- One side wall of a glazing robot's low chassis; 300 a year, left and right from the same piece.
- Datum: the rear face of the front bulkhead, and the machine's middle plane.
- The wall runs from the bulkhead back to the flat side of the mast, which lies 50 from the middle and is reached 716 behind the datum.
- A deck lies on top and a screwed cover underneath, 100 apart. The deck is 190 wide from the middle and narrows at 45° toward the mast, starting about 586 behind the datum. The wall stays under it.
- A cross rib meets the inside 199 to 209 behind the datum.
- Outside, two outrigger lugs join the wall around 135 behind the datum, about 10 and 88 above the lower edge. They pull and push with up to 16 kN.
- Wet, muddy ground.

The wall has to follow the deck from full width to the mast, and pass the outrigger's pull to the bulkhead and the rib. A single strip does both: 5 mm S235, 100 high, laser-cut and folded once by 45°. Two pieces would need a welded corner in a place that collects mud.

The long leg runs straight for about 580 mm, with its outside 186 from the middle. That leaves 4 mm of deck edge above it for a fillet weld. The short leg ends against the mast's side.

The wall isn't asked to carry the lugs alone. They stand between rib and bulkhead, which take the 16 kN, while the sheet joins them up. The strip has no holes and no handed features, so turning it over makes the other side.

CAD program (build123d, mm):

```python
"""Frame side, as it stands on the left. x runs forward, with the bulkhead's rear face at x = 1070; y = 0 is the machine's middle plane, and z = 0 the wall's lower edge."""

from build123d import *

MAST_TUBE = (150, 100, 5)
FRAME_Z = (139, 239)
SIDE_Y = 186
SIDE_T = 5
SIDE_X = 350
BULKHEAD_X = 1070


def outline(*corners):
    """A closed outline through corners (x, y) or (x, y, radius)."""
    points = [c[:2] for c in corners]
    turn = sum(a[0] * b[1] - a[1] * b[0] for a, b in zip(points, points[1:] + points[:1]))
    with BuildSketch() as s:
        Polygon(*(points if turn > 0 else points[::-1]), align=None)
        for c in corners:
            if len(c) == 3:
                fillet(s.vertices().sort_by_distance((*c[:2], 0))[0], c[2])
    return s.sketch


def folded(t, *line):
    """Section of folded sheet: it lies left of the line, whose corners are (x, y, inside radius)."""
    ways = [(Vector(b[:2]) - Vector(a[:2])).normalized() for a, b in zip(line, line[1:])]
    near, far = [], []
    for c, a, b in zip(line, ways[:1] + ways, ways + ways[-1:]):
        other = Vector(c[:2]) + Vector(-a.Y - b.Y, a.X + b.X) * (t / (1 + a.dot(b)))
        left = a.cross(b).Z > 0
        near.append((*c[:2], *(r + t * left for r in c[2:])))
        far.append((other.X, other.Y, *(r + t * (not left) for r in c[2:])))
    return outline(*near, *far[::-1])


inner, start = SIDE_Y - SIDE_T, MAST_TUBE[1] / 2
with BuildPart() as p:
    extrude(folded(SIDE_T, (SIDE_X + 4, start), (SIDE_X + 4 + inner - start, inner, 10), (BULKHEAD_X, inner)), FRAME_Z[1] - FRAME_Z[0])

result = p.part
```
